Design the power button for a small indoor toy. It sits flush in a canopy and works a tactile switch on the board below.

All positions are from the deck's top at the craft's centre, z up, tail to +y. The switch's plunger is 3.5 mm across, its top at z 1.3 at (0, 15). It travels 0.25 mm at 1.6 N. The canopy's outer surface is crowned: z 7.4 at y 12 and 5.7 at y 24 on the centre line, radii across 32 and 28 mm. Its opening is a circle of 8.7 mm at (0, 16.1), with a slot 5.1 mm wide running tailward to y 21.65.

Inside, a round ABS boss of about 3.1 mm stands at (0, 26.5), and a rib across it has its underside at z 3.2. The button goes in from below, must come back by itself and must not rattle or fall out. 200,000 a year.

It must return by itself, and a loose cap would need a spring and a retainer. One ABS moulding does all three jobs: cap, springy arm and fixing.

The cap is a 7.6 mm disc with a 4 mm neck, which leaves a 0.55 mm slit round the disc. Its top follows the canopy's curve, and a dish 0.5 mm deep tells the finger where to press. A 2 mm stem ends 0.3 mm above the plunger, to keep tolerances from holding the switch down. With the switch's own travel the stem moves 0.55 mm.

A web drops from the neck to an arm 3.6 mm wide and 1.2 mm thick. This ends in an eye of 5.6 mm that slips over the boss, stops against the rib and is glued there. The arm bends just in front of the eye, about 9 mm behind the stem, so the cap tilts only some 3.5 degrees.

The web stands flush with the neck's end at y 21.5. Set in by only 0.15 mm, it would leave a lip on the neck that traps the mould's steel over the arm.

The model, in FreeCAD:

```python
"""Button. The deck's top, the brief's z 0, lies at z = DECK_Z here; x and y are the brief's."""

import math
import FreeCAD as App
import Part
from FreeCAD import Vector

DECK_Z = 30.0
DOME = [(-36, 31.4, 18), (-24, 34.8, 21), (-12, 36.9, 29), (0, 37.5, 29), (12, 37.4, 32), (24, 35.7, 28), (36, 32.9, 24)]
BUTTON_Y = 16.1
BUTTON_R = 3.8
BUTTON_T = 1.3
NECK_W = 4.0
NECK_Y = 21.5
DISH_R, DISH_DEPTH = 3.0, 0.4
STEM_D, STEM_Y = 2.0, 15.0
SPRING_Z, SPRING_T, EYE_R = 32.0, 1.2, 2.8  # the button's springy arm, whose eye sits on the canopy's rear boss
BOSS_D = 3.0
CANOPY_SCREWS = [(0, -16.5), (0, 26.5)]
BOARD_T = 0.8
BOARD_Z = 21.0
BOARD_TOP = BOARD_Z + BOARD_T
SWITCH_H = 9.5
BUTTON_PLAY = 0.3


def under(rows, lift=0.0, half=26.0):
    """All that lies under a crowned surface."""
    profiles = []
    for y, crown, radius in rows:
        drop = half**2 / (2 * radius)
        left = Vector(-half, y, crown + lift - drop)
        right = Vector(half, y, crown + lift - drop)
        arch = Part.BezierCurve()
        arch.setPoles([left, Vector(0, y, crown + lift + drop), right])
        base = Part.makePolygon([right, Vector(half, y, 0), Vector(-half, y, 0), left])
        profiles.append(Part.Wire([arch.toShape()] + base.Edges))
    return Part.makeLoft(profiles, True, False, False, 8)


dome = under(DOME)


def dome_height(x, y):
    line = Part.makeLine(Vector(x, y, 50), Vector(x, y, 10))
    return max(v.Z for v in line.common(dome).Vertexes)


def keyhole(z, height):
    disc = Part.makeCylinder(BUTTON_R, height, Vector(0, BUTTON_Y, z))
    neck = Part.makeBox(NECK_W, NECK_Y - BUTTON_Y, height, Vector(-NECK_W / 2, BUTTON_Y, z))
    return disc.fuse(neck).removeSplitter()


slope = math.degrees(math.atan2(dome_height(0, BUTTON_Y + DISH_R) - dome_height(0, BUTTON_Y - DISH_R), 2 * DISH_R))
ball = (DISH_R**2 + DISH_DEPTH**2) / (2 * DISH_DEPTH)
button = keyhole(DECK_Z + 4, 5).cut(under(DOME, -BUTTON_T))

# Stem, web, springy arm and eye
stem = Part.makeCone(STEM_D / 2 - 0.1, STEM_D / 2, 7, Vector(0, STEM_Y, BOARD_TOP + SWITCH_H + BUTTON_PLAY))
arm_w = NECK_W - 0.4
# flush with the neck's end, so that no lip traps the mould's steel over the arm
web = Part.makeBox(arm_w, SPRING_T, 5, Vector(-arm_w / 2, NECK_Y - SPRING_T, SPRING_Z))
eye_x, eye_y = CANOPY_SCREWS[1]
eye_pos = Vector(eye_x, eye_y, SPRING_Z)
arm_l = eye_y - NECK_Y + 0.5
arm = Part.makeBox(arm_w, arm_l, SPRING_T, Vector(eye_x - arm_w / 2, eye_y - arm_l, SPRING_Z))
arm = arm.fuse(Part.makeCylinder(EYE_R, SPRING_T, eye_pos))
arm = arm.cut(Part.makeCylinder(BOSS_D / 2 + 0.09, SPRING_T, eye_pos)).removeSplitter()
button = button.multiFuse([stem, web, arm]).removeSplitter()

button = button.common(dome)
dish_pos = Vector(0, BUTTON_Y, dome_height(0, BUTTON_Y) - DISH_DEPTH - 0.1)
centre = dish_pos + App.Rotation(Vector(1, 0, 0), slope).multVec(Vector(0, 0, ball))
button = button.cut(Part.makeSphere(ball, centre, Vector(1, 0, 0)))

result = button.removeSplitter()
Part.show(result)
```
